A vacuum blower of 60 kg stands on the workshop floor beside its machine. It is to sit on a small skid; this is the skid's top board. 120 a year.

Measured from the middle of the blower's four foot holes:
- The foot is 290 mm long and 320 mm wide. Its M10 bolts form a rectangle of 230 x 290 mm, and come from below with washers and heads 12 mm high in all.
- Two wooden runners, 70 mm wide, 28 mm high and 330 mm long, lie crosswise below. One is centred 250 mm toward the inlet filter, the other 260 mm the opposite way.
- Each runner has two pilot holes for 5 mm wood screws, 230 mm apart.
- Bolt heads must stay clear of the floor.
- Dry room, wood dust, steady vibration.
- It should cost next to nothing.

Low cost and a dry floor point to plywood, which also doesn't split round bolt holes near its edge. The board is 12 mm thick, 580 mm long and 330 mm wide. It ends flush with the runners' outer edges and leaves 5 mm beside the foot.

Between the runners 440 mm is free. The blower's 590 N comes down at the two bolt lines, 100 mm from one runner and 110 mm from the other: at most 295 x 110 / 7,392 = 4.4 MPa in bending, at the section through the holes. Without help from the stiff foot the board sags about 2 mm. The bolt heads have 16 mm of air below them, so some 14 mm stays.

The board is routed to outline, with four 11 mm holes for the bolts. Four 5.5 mm holes for the runners' screws are countersunk, so that nothing stands above the face. No finish is applied.

CAD program (CadQuery, mm):

```python
"""Skid deck. The floor is z = 0; the middle of the blower's four foot holes lies at x = -235, y = 0, and the inlet filter toward -x."""

import cadquery as cq

SKID_X, SKID_W, SKID_T, RUNNER_W, RUNNER_H = (-520, 60), 330, 12, 70, 28
CLEARANCE = {3: 3.4, 4: 4.5, 5: 5.5, 6: 6.6, 8: 9, 10: 11}

RUNNER_XS = (SKID_X[0] + RUNNER_W / 2, SKID_X[1] - RUNNER_W / 2)
BLOWER_FOOT_X = (-380, -90)

deck = (
    cq.Workplane("XY", origin=(SKID_X[0], 0, RUNNER_H))
    .box(SKID_X[1] - SKID_X[0], SKID_W, SKID_T, centered=(False, True, False))
    # countersunk wood screws into the runners
    .faces(">Z")
    .workplane(origin=(sum(RUNNER_XS) / 2, 0, 0))
    .rarray(RUNNER_XS[1] - RUNNER_XS[0], SKID_W - 100, 2, 2)
    .cskHole(5.5, 10, 90)
    # clearance holes for the blower's M10 screws
    .faces(">Z")
    .workplane(origin=(sum(BLOWER_FOOT_X) / 2, 0, 0))
    .rarray(230, SKID_W - 40, 2, 2)
    .hole(CLEARANCE[10])
)

result = deck
```
